Our worm gearbox rides on the main shaft and isn't bolted to the frame. Something has to stop it from turning with the shaft, without forcing the shaft out of line. That is this part.

It mounts on the gearbox's rear face: a spigot 60 mm across and 2.5 mm high, with four M6 threads, 12 mm deep, on a 75 mm circle at 45°. A fixed tie rod, 15.88 mm across, runs parallel to the shaft, 70 mm straight below it. Take hold of it through a polyurethane bush, 26 mm outside and 15.88 mm long.

When the motor stalls, the gearbox pushes back with 26 N m about the shaft. In normal work it is 15 N m, 35 times a minute.

There are 30 mm between the gearbox's face and the next block, screw heads included. The base plate lies 93 mm below the shaft. Some damp and grit get in from above. Quantity: 300 a year.

A torque arm does this: a plate centred on the spigot, with the soft bush at its lower end. The bush gives way if the gearbox wobbles on the shaft, so the bearings aren't forced.

At stall the bush carries 26 N m / 0.070 m = 371 N. Over a seat of 26 × 15.88 mm that is only 0.9 MPa, so aluminium 6061 is strong enough, and it needs no coating in the damp.

The plate is 15.88 mm thick, to hold the bush over its full length. M6 × 25 screws then reach 9 mm into the gearbox, and their heads end 22 mm from its face, within the 30 mm.

The upper end has a radius of 46 mm, since the screw heads reach 42.5 mm. The lower end has 20 mm, which leaves 7 mm of metal round the bush and 3 mm above the base plate.

Outline, spigot bore, bush seat and screw holes are milled in one set-up, which keeps both bores parallel. The back is then faced.

The model, in FreeCAD:

```python
"""Gearbox plate. The origin lies on the shaft's axis; in the machine Y points up, and Z runs along the shaft from the plate's back to the gearbox."""

import FreeCAD as App
import Part
from FreeCAD import Vector
from math import acos, atan2, cos, degrees, radians, sin


def polar(radius, angle, about=Vector(0, 0, 0)):
    return about + Vector(radius * cos(radians(angle)), radius * sin(radians(angle)), 0)


def heading(way):
    return degrees(atan2(way.y, way.x))


T16 = 15.88
LEAD_IN = 0.5
CLEAR = {3: 3.4, 4: 4.5, 5: 5.5, 6: 6.6, 8: 9}
MOTOR = Vector(39, 158, 0)  # the motor's axis in the machine: its place along the shaft, and its height
WORM_CENTRES = 40
WORM_SPIGOT = 60
FACE_BOLTS = [polar(37.5, 45 + 90 * k) for k in range(4)]  # IEC 63 B14 and worm box 040 alike
MAIN = Vector(75, MOTOR.y - WORM_CENTRES, 0)
SHORT_TIE, TORQUE_BUSH = Vector(MAIN.x, 48, 0), (T16, 26, T16)
UP = Vector(0, 0, 1)
DOWN = Vector(0, 0, -1)


def at_z(z, p):
    return Vector(p.x, p.y, z)


def belt_outline(*circles):
    """The outline that a belt takes round circles (centre, radius), given anticlockwise."""
    pairs = list(zip(circles, circles[1:] + circles[:1]))
    normals = [heading(b - a) - degrees(acos((ra - rb) / (b - a).Length)) for (a, ra), (b, rb) in pairs]
    edges = []
    for k, ((a, ra), (b, rb)) in enumerate(pairs):
        before, after = normals[k - 1], normals[k]
        middle = before + (after - before) % 360 / 2
        edges.append(Part.Arc(polar(ra, before, a), polar(ra, middle, a), polar(ra, after, a)).toShape())
        edges.append(Part.LineSegment(polar(ra, after, a), polar(rb, after, b)).toShape())
    return Part.Face(Part.Wire(edges))


def slab(sketch, z0, z1):
    return sketch.translated(Vector(0, 0, z0)).extrude(Vector(0, 0, z1 - z0))


def bore(piece, d, z0, z1, places):
    for p in places:
        piece = piece.cut(Part.makeCylinder(d / 2, z1 - z0, at_z(z0, p), UP))
    return piece


def lead_in(piece, d, point, way):
    return piece.cut(Part.makeCone(d / 2 + LEAD_IN, d / 2 - LEAD_IN, 2 * LEAD_IN, point, way))


def fitted_bore(piece, d, z0, z1, place=Vector(0, 0, 0)):
    piece = bore(piece, d, z0, z1, [place])
    piece = lead_in(piece, d, at_z(z0, place), UP)
    return lead_in(piece, d, at_z(z1, place), DOWN)


# torque arm: the worm box rides on the main shaft, and leans on the tie rod through a soft bush
piece = slab(belt_outline((Vector(0, 0, 0), 46), (SHORT_TIE - MAIN, 20)), 0, T16)
piece = fitted_bore(piece, WORM_SPIGOT, 0, T16)  # spigot of the worm box 040
piece = bore(piece, CLEAR[6], 0, T16, FACE_BOLTS)
piece = fitted_bore(piece, TORQUE_BUSH[1], 0, T16, SHORT_TIE - MAIN)

result = piece
Part.show(result)
```
